This body of a servo motor has a 60 mm square flange with four 5.5 mm holes on a 70 mm circle and a 50 h7 pilot 3 mm high. Back from the flange face, it holds a 28 x 5 mm shaft seal from -2.9 mm, a 35 x 11 mm bearing from 4 mm behind a 1.2 mm wave washer, and a steel stator 56.07 to 56.15 mm across from 19.5 to 55.5 mm, whose front insulator is 54.2 mm across from 15.7 mm and whose front rim at 11 mm has a 2.2 mm slot at the bottom; at 70 mm it takes a spigot 55.97 mm across and 3.5 mm long, four M3 screws at (26.6, 16.6) and each quarter turn, and a 2 mm dowel at (26.6, -16.6), pressed in 5 mm, and 30.6 mm above the axis, 1.5 mm left (rear view) and 60.4 mm back, a socket on M2 screws 23.2 x 13.8 mm apart, whose gasket and leads enter through a 14 x 12 mm window. It bears 3.81 N m and 312 N at the bearing, 80 K warm in coolant splash; 50,000 a year.

The housing must centre seal, bearing and stator on the pilot and grip the stator when hot. Die-cast A380 gives flange, body and bearing boss in one piece at this volume; the fits and the end faces are turned.

The stator bore is turned to 56 mm, within 0.01 mm, which leaves at least 0.06 mm of grip when cold. 80 K warmer, the aluminium outgrows the steel by 0.044 mm and 0.016 mm is left; with a 2 mm wall and a friction of 0.1 that still holds about 20 N m, against 3.81 N m. Heating the housing by 170 K opens it by 0.21 mm, so even the largest stator drops in. It stops on a shoulder at 19.5 mm.

Round the stator the wall is 2 mm at its thinnest, screw holes apart; the socket's window opens it over the stator's last 1 mm. The four corners are scalloped at R5 to clear the flange bolts, with flanks that open 2 degrees for the die's slides. Eight ribs tie the bearing boss to the wall. Seven end at 10.5 mm, short of the stator's rim; the lowest runs to 12.8 mm and enters the slot, which sets the stator's angle. Tapped holes are blind, so coolant can't follow the screws.

CAD program (build123d, mm):

```python
"""Front housing. Z runs along the motor's axis from the flange face to the rear, and Y is up; a size that ends in _AT is a station on Z."""

from functools import cache
from math import atan2, cos, degrees, hypot, radians, sin, tan
from build123d import *

FRAME = 60
HALF = FRAME / 2
FLANGE_T, FLANGE_R, FLANGE_CHAMFER, FLANGE_BLEND = 6.5, 5, 0.8, 0.8
BOLT_CIRCLE, BOLT_HOLE = 70, 5.5
BOLT_XY = BOLT_CIRCLE / 2 * cos(radians(45))
PILOT_D, PILOT_H = 50, 3
DENT_R0, DENT_R1, DENT_ARC, DENT_DEPTH = 19.2, 22.6, 76, 1.8
SCALLOP_R, EDGE_R, FLARE = 5, 1.5, 2
JOINT_AT = 70
STOCK, CAST_R = 0.4, 0.5  # on the machined faces of castings and in their corners
LEAD_IN = 0.4
SEAL_D = 28
SEAL_W = 5
SEAL_AT = -2.9
SEAL_LAND_D = 26
FRONT_BEARING, FRONT_BEARING_AT = (15, 35, 11), 4
WASHER_H = 1.2
WASHER_AT = FRONT_BEARING_AT - WASHER_H
FRONT_BOSS_D, FRONT_BOSS_AT, FRONT_FLOOR_AT = 41, 14.3, 3.5
RIBS, RIB_T, RIB_AT, KEY_RIB_AT = 8, 2.7, 10.5, 12.8  # the one long rib clocks the stator
DOWEL_D = 2
DOWEL_IN = 5
STATOR_D = 56
STACK_AT = 19.5
RELIEF_D, RELIEF_L = 54.6, 4.5  # room for the front insulator, before the stack's shoulder
TIE_XY = (26.6, 16.6)
TIE_POCKET_R = 3.5
JOINT_DOWEL_XY = (TIE_XY[0], -TIE_XY[1])
BULGE_Y, BULGE_R = 26.5, 1.2
POWER_X = -1.5
POWER_AT = 60.4
POWER_SCREWS = (23.2, 13.8)
SEAT_TOP, SEAT = HALF + 0.6, (26.8, 16.8)  # the seat under the power socket
WAY_R = 1.5
WINDOW = [(0, 0, 14, 12), (2.4, 0, 13.8, 11.8), (5, 0, 13.6, 11.6)]  # depth, offset, width and length of each level
PITCH = {2: 0.4, 2.5: 0.45, 3: 0.5, 5: 0.8}
TIE_DEPTH = 6.5
SOCKET_DEPTH = 2.7
SOCKET_DRILLED = 3.35  # these holes stay blind in the wall over the stator
REAM_STOCK, REAM_ROOM = 0.1, 0.7  # on the diameter of a dowel's hole, and drilled below it
FLIP = Rot(X=180)


def polar(r, angle):
    return r * cos(radians(angle)), r * sin(radians(angle))


def ring_of(r, count, start=0):
    return [polar(r, start + 360 * k / count) for k in range(count)]


def four_times(point):
    """A point and its copies at each quarter turn."""
    return ring_of(hypot(*point), 4, degrees(atan2(point[1], point[0])))


def grid(width, length, x=0, y=0):
    return [(x + i * width / 2, y + j * length / 2) for i in (-1, 1) for j in (-1, 1)]


def run(length, angle):
    """How far a face of that length leans at that angle."""
    return length * tan(radians(angle))


def half_section(*points):
    """A closed outline of (radius, z), to be revolved about Z; a third number rounds that corner."""
    with BuildSketch(Plane.XZ) as section:
        Polygon(*[p[:2] for p in points], align=None)
        for r, z, radius in (p for p in points if len(p) == 3):
            fillet(section.vertices().sort_by_distance((r, z, 0))[0], radius)
    return section.sketch


def drilled_depth(d, depth):
    return depth + 2.5 * PITCH[d]


def tapped_section(d, depth, drilled):
    """A blind tapped hole that runs from z = 0 down: thread, core hole and the drill's point."""
    core, floor = (d - PITCH[d]) / 2, drilled or drilled_depth(d, depth)
    return half_section((0, 0), (d / 2, 0), (d / 2, -depth), (core, -depth), (core, -floor), (0, -floor - run(core, 20)))


@cache
def tapped_hole(d, depth, drilled=None):
    with BuildPart() as hole:
        revolve(tapped_section(d, depth, drilled), Axis.Z)
    return hole.part


def blind_hole(d, depth):
    """A drilled hole that runs from z = 0 down."""
    with BuildPart() as hole:
        revolve(half_section((0, 0), (d / 2, 0), (d / 2, -depth), (0, -depth - run(d / 2, 20))), Axis.Z)
    return hole.part


@cache
def dowel_seat():
    """A reamed hole that runs from z = 0 down."""
    with BuildPart() as hole:
        Cylinder(DOWEL_D / 2, DOWEL_IN, align=(Align.CENTER, Align.CENTER, Align.MAX))
        add(blind_hole(DOWEL_D - REAM_STOCK, DOWEL_IN + REAM_ROOM))
    return hole.part


def corner_cut(centre, radius):
    """A corner taken out toward +X and +Y, round about centre, with flanks that open for the dies."""
    back = radius / sin(radians(45 + FLARE)) * cos(radians(45))
    x, y, far = centre[0] - back, centre[1] - back, 16
    with BuildSketch() as cut:
        Polygon((x, y), (x + far, y - run(far, FLARE)), (x + far, y + far), (x - run(far, FLARE), y + far), align=None)
        fillet(cut.vertices().sort_by_distance((x, y, 0))[0], radius)
    return cut.sketch


def sharp_corners(sketch):
    edges = sketch.edges()
    tangents = lambda v: [e.tangent_at(t) for e in edges for t in (0, 1) if (e.position_at(t) - Vector(v)).length < 1e-4]
    return [v for v in sketch.vertices() if abs(Vector.dot(*tangents(v))) < 0.99]


@cache
def body_outline(pockets=False, bulge=False):
    """The square with its four scallops; this part uses neither pockets nor bulge."""
    with BuildSketch() as outline:
        Rectangle(FRAME, FRAME)
        for quarter in range(4):
            if bulge and quarter == 0:
                add(corner_cut((BOLT_XY - SCALLOP_R + BULGE_R, BULGE_Y + BULGE_R), BULGE_R), mode=Mode.SUBTRACT)
            else:
                add(corner_cut((BOLT_XY, BOLT_XY), SCALLOP_R), rotation=90 * quarter, mode=Mode.SUBTRACT)
            if pockets:
                add(corner_cut(TIE_XY, TIE_POCKET_R), rotation=90 * quarter, mode=Mode.SUBTRACT)
        fillet(sharp_corners(outline.sketch), EDGE_R)
    return outline.sketch


def top_plane(x, height, station):
    """A plane that faces up, with its y toward the rear."""
    return Plane((x, height, station), x_dir=(-1, 0, 0), z_dir=(0, 1, 0))


def lead_way(levels, inset=0.0):
    """A passage for leads, from z = 0 toward +Z."""
    with BuildPart() as passage:
        for depth, offset_x, width, length in levels:
            with BuildSketch(Plane.XY.offset(depth)):
                with Locations((offset_x, 0)):
                    RectangleRounded(width - 2 * inset, length - 2 * inset, WAY_R - inset)
        loft(ruled=True)
    return passage.part


def dent_outline(inset):
    with BuildSketch() as dent:
        Circle(DENT_R1 - inset)
        Circle(DENT_R0 + inset, mode=Mode.SUBTRACT)
        apex = inset / sin(radians(DENT_ARC / 2))
        Polygon((apex, 0), (FRAME, -run(FRAME - apex, DENT_ARC / 2)), (FRAME, run(FRAME - apex, DENT_ARC / 2)), align=None, mode=Mode.INTERSECT)
        fillet(dent.vertices().filter_by(lambda v: abs(v.Y) > 1), 0.6)
    return dent.sketch


def front_room():
    """What the cores leave hollow in the front housing: seal bore, bearing boss and the stator's room"""
    end, seat, mouth, boss = JOINT_AT + STOCK, FRONT_BEARING[1] / 2 - STOCK, STATOR_D / 2 - 0.25, FRONT_BOSS_D / 2
    return half_section(
        (0, -PILOT_H), (SEAL_D / 2 - 0.3, -PILOT_H), (SEAL_D / 2 - 0.7, SEAL_AT + SEAL_W - STOCK), (SEAL_LAND_D / 2 - 0.65, SEAL_AT + SEAL_W - STOCK),
        (SEAL_LAND_D / 2 - 0.35, WASHER_AT + STOCK), (seat - 0.45, WASHER_AT + STOCK, CAST_R), (seat + 0.15, FRONT_BOSS_AT),
        (boss, FRONT_BOSS_AT, 0.8), (boss + 0.6, FRONT_FLOOR_AT, 1.5), (mouth - run(end - FRONT_FLOOR_AT, 1), FRONT_FLOOR_AT, 1.5), (mouth, end), (0, end))


@cache
def front_casting():
    """The front housing as it leaves the die."""
    end, wall, boss = JOINT_AT + STOCK, STATOR_D / 2, FRONT_BOSS_D / 2
    with BuildPart() as casting:
        # flange, its back drafted for the side slides
        with BuildSketch(Plane.XY.offset(-STOCK)):
            RectangleRounded(FRAME, FRAME, FLANGE_R)
        extrude(amount=FLANGE_T + 1)
        chamfer(casting.edges().group_by(Axis.Z)[0], FLANGE_CHAMFER + STOCK)
        revolve(half_section((BOLT_CIRCLE / 2 - 10, FLANGE_T + 0.25), (BOLT_CIRCLE / 2 + 10, FLANGE_T - 0.25), (BOLT_CIRCLE / 2 + 10, 9), (0, 9), (0, FLANGE_T + 0.25)), Axis.Z, mode=Mode.SUBTRACT)
        fillet(casting.edges().filter_by(lambda e: e.center().Z > FLANGE_T - 1 and hypot(*tuple(e @ 0.5)[:2]) > HALF - 1), FLANGE_BLEND)
        # scalloped body and pilot
        extrude(Plane.XY.offset(FLANGE_T / 2) * body_outline(), amount=end - FLANGE_T / 2)
        revolve(half_section((0, -PILOT_H), (PILOT_D / 2 + STOCK, -PILOT_H), (PILOT_D / 2 + STOCK + 0.15, -STOCK, CAST_R), (PILOT_D / 2 + 2, -STOCK), (0, 1)), Axis.Z)
        # four arc pockets in the pilot
        for quarter in range(4):
            turn = Rot(Z=90 * quarter)
            loft([turn * Pos(Z=-PILOT_H) * dent_outline(0), turn * Pos(Z=DENT_DEPTH - PILOT_H) * dent_outline(0.3)], ruled=True, mode=Mode.SUBTRACT)
        revolve(front_room(), Axis.Z, mode=Mode.SUBTRACT)
        # ribs from the boss to the wall, the lowest one longer
        for k in range(RIBS):
            with BuildSketch(Plane.XY.offset(FRONT_FLOOR_AT - 0.5).rotated((0, 0, 360 * k / RIBS))):
                with Locations((0, -(boss + wall) / 2)):
                    Rectangle(RIB_T, wall - boss + 1)
            extrude(amount=(RIB_AT if k else KEY_RIB_AT) - FRONT_FLOOR_AT + 0.5, taper=3)
        # seat and window under the power socket
        with BuildSketch(top_plane(POWER_X, SEAT_TOP, POWER_AT)):
            RectangleRounded(*SEAT, 1)
        extrude(amount=-1)
        add(top_plane(POWER_X, SEAT_TOP, POWER_AT).location * FLIP * lead_way(WINDOW), mode=Mode.SUBTRACT)
    return casting.part


bore, seat, seal_end = STATOR_D / 2, FRONT_BEARING[1] / 2, SEAL_AT + SEAL_W
with BuildPart() as housing:
    add(front_casting())
    # turned from the rear: joint face, stator bore and bearing seat; the seal bore, in the second cut, is turned from the front
    revolve(half_section(
        (0, STACK_AT - RELIEF_L), (RELIEF_D / 2, STACK_AT - RELIEF_L), (RELIEF_D / 2, STACK_AT), (bore, STACK_AT), (bore, JOINT_AT - 0.3), (bore + 0.3, JOINT_AT),
        (FRAME, JOINT_AT), (FRAME, JOINT_AT + 1), (0, JOINT_AT + 1)), Axis.Z, mode=Mode.SUBTRACT)
    revolve(half_section(
        (0, -PILOT_H), (SEAL_D / 2 + LEAD_IN, -PILOT_H), (SEAL_D / 2, LEAD_IN - PILOT_H), (SEAL_D / 2, seal_end), (SEAL_LAND_D / 2, seal_end),
        (SEAL_LAND_D / 2, WASHER_AT), (seat, WASHER_AT), (seat, FRONT_BOSS_AT - LEAD_IN), (seat + LEAD_IN, FRONT_BOSS_AT), (0, FRONT_BOSS_AT)), Axis.Z, mode=Mode.SUBTRACT)
    # turned from the front: pilot and flange face
    revolve(half_section((PILOT_D / 2 - 0.5, -PILOT_H), (FRAME, -PILOT_H), (FRAME, 0), (PILOT_D / 2, 0), (PILOT_D / 2, 0.5 - PILOT_H)), Axis.Z, mode=Mode.SUBTRACT)
    with Locations(Plane(origin=(0, 0, 0), z_dir=(0, 0, -1))):
        with PolarLocations(BOLT_CIRCLE / 2, 4, 45):
            CounterSinkHole(BOLT_HOLE / 2, BOLT_HOLE / 2 + LEAD_IN, FLANGE_T + 1, 90)
    with Locations(*[(x, y, JOINT_AT) for x, y in four_times(TIE_XY)]):
        add(tapped_hole(3, TIE_DEPTH), mode=Mode.SUBTRACT)
    with Locations((*JOINT_DOWEL_XY, JOINT_AT)):
        add(dowel_seat(), mode=Mode.SUBTRACT)
    with Locations(top_plane(POWER_X, SEAT_TOP, POWER_AT)):
        with Locations(*grid(*POWER_SCREWS)):
            add(tapped_hole(2, SOCKET_DEPTH, SOCKET_DRILLED), mode=Mode.SUBTRACT)

result = housing.part
```
